- One of a pair that closes the front of a ventilated cabinet. The same part must serve left and right, turned over: 2,000 a year.
- Datum: free edge at mid-height, front face; x towards the hinges.
- Opening: jamb at x 397.5, the other door's edge at x -2.5, sill and lintel at z ±525.
- Hinges: 42 mm long at z ±220, pins at x 393.4 and 0.3 mm in front of the face, knuckles 8.2 mm across. They bolt to ribs 52 mm high behind the door, and to the jamb with M4 screws, whose heads reach in to x 393.6 and 15.5 mm behind the face.
- Magnets: 16 mm across, touching 24 mm behind the front face at x 9.75, z ±511.
- Pull: needs a cut-out 26.5 x 73.6 mm centred at x 36.5, z 0.
- Air must pass low and high; no opening may admit a 12.5 mm probe.
- Opened with up to 30 N at the pull.

A flat sheet this tall would twist when pulled from one magnet, so both upright edges are boxed, 24 mm deep. The lip on the free edge is 18 mm wide and gives each 16 mm magnet a full face. Top and bottom have plain 24 mm flanges. At 395 x 1,045 mm the door keeps 2.5 mm gaps all round.

The material is 0.8 mm DC01. Vents are 6 mm holes at 25 mm pitch, 13 columns in fields of 10, 16 and 10 rows: 468 holes, or 3.2% of the face. With 936,000 holes a year, a turret punch with a cluster tool suits better than cutting each one. The door is then folded, and coated once its ribs are welded.

Blank bands between the fields leave 68 mm for the 52 mm ribs. At each hinge a window 47 mm high opens the corner, but only 17 mm deep, so the rear of the boxed edge runs on unbroken behind it.

CAD program (FreeCAD, mm):

```python
"""Door."""

from math import cos, radians, tan
import FreeCAD as App
import Part
from FreeCAD import Vector

DOOR_W = 395
DOOR_H = 1045
DOOR_T = 0.8
DOOR_D, DOOR_LIP, HINGE_LIP = 24, 18, 12  # boxed edges
PITCH, VENT_D, VENT_X, COLUMNS, END_ROWS, MID_ROWS, BAND = 25, 6, 213, 13, 10, 16, 74
VENT_Z = -3.5  # the left door is the right one turned over, so its rows stand higher
FIELD_STEP = (END_ROWS + MID_ROWS - 2) * PITCH / 2 + BAND
FIELDS = [(VENT_Z - FIELD_STEP, END_ROWS), (VENT_Z, MID_ROWS), (VENT_Z + FIELD_STEP, END_ROWS)]
HINGE_Z = 220
NOTCH_W, NOTCH_L = 7, 47
NOTCH_D = 17  # a window: the boxed edge runs on behind it
PULL_X = 11.5
BAR_W = 15
MOUTH_W = 20.5
MOUTH_L = 69
RAKE = 35
WALL = 2
CUP_PLAY = 0.3
SLANT, WELL_X = tan(radians(RAKE)), BAR_W + MOUTH_W / 2
CUP_W, CUP_L = MOUTH_W + 2 * WALL / cos(radians(RAKE)), MOUTH_L + 2 * WALL


def strip(points, t):
    """Section of folded sheet with square bends. The metal lies inside the bends; inside radii are t."""
    outer, inner = [], []
    for a, b, c in zip(points, points[1:], points[2:]):
        u, v = (b - a).normalize(), (c - b).normalize()
        centre = b + (v - u) * (2 * t)
        middle = (u - v).normalize()
        outer.append((centre - v * (2 * t), centre + middle * (2 * t), centre + u * (2 * t)))
        inner.append((centre + u * t, centre + middle * t, centre - v * t))
    start = points[0] + (points[2] - points[1]).normalize() * t
    end = points[-1] + (points[-3] - points[-2]).normalize() * t
    path = [(points[0],)] + outer + [(points[-1],), (end,)] + inner[::-1] + [(start,)]

    edges = []
    for here, following in zip(path, path[1:] + path[:1]):
        if len(here) == 3:
            edges.append(Part.Arc(*here).toShape())
        edges.append(Part.makeLine(here[-1], following[0]))
    return Part.Face(Part.Wire(edges))


# sheet with the boxed edges at its sides
z = DOOR_H / 2 - 2 * DOOR_T
sides = strip([
    Vector(DOOR_LIP, DOOR_D, -z),
    Vector(0, DOOR_D, -z),
    Vector(0, 0, -z),
    Vector(DOOR_W, 0, -z),
    Vector(DOOR_W, DOOR_D, -z),
    Vector(DOOR_W - HINGE_LIP, DOOR_D, -z),
], DOOR_T).extrude(Vector(0, 0, 2 * z))

# sheet with the flanges at top and bottom
x = 2 * DOOR_T
channel = strip([
    Vector(x, DOOR_D, DOOR_H / 2),
    Vector(x, 0, DOOR_H / 2),
    Vector(x, 0, -DOOR_H / 2),
    Vector(x, DOOR_D, -DOOR_H / 2),
], DOOR_T).extrude(Vector(DOOR_W - 2 * x, 0, 0))

door = sides.fuse(channel).removeSplitter()

cutters = []
for z in (HINGE_Z, -HINGE_Z):
    cutters.append(Part.makeBox(2 * NOTCH_W, 2 * NOTCH_D, NOTCH_L,
                                Vector(DOOR_W - NOTCH_W, -NOTCH_D, z - NOTCH_L / 2)))

for z, rows in FIELDS:
    for i in range(COLUMNS):
        for j in range(rows):
            centre = Vector(VENT_X + (i - (COLUMNS - 1) / 2) * PITCH, -DOOR_T, z + (j - (rows - 1) / 2) * PITCH)
            cutters.append(Part.makeCylinder(VENT_D / 2, 3 * DOOR_T, centre, Vector(0, 1, 0)))

cup_x = PULL_X + WELL_X - SLANT * DOOR_T / 2
cup_w = CUP_W + SLANT * DOOR_T + 2 * CUP_PLAY
cup_l = CUP_L + 2 * CUP_PLAY
cutters.append(Part.makeBox(cup_w, 3 * DOOR_T, cup_l, Vector(cup_x - cup_w / 2, -DOOR_T, -cup_l / 2)))

result = door.cut(cutters)
Part.show(result)
```
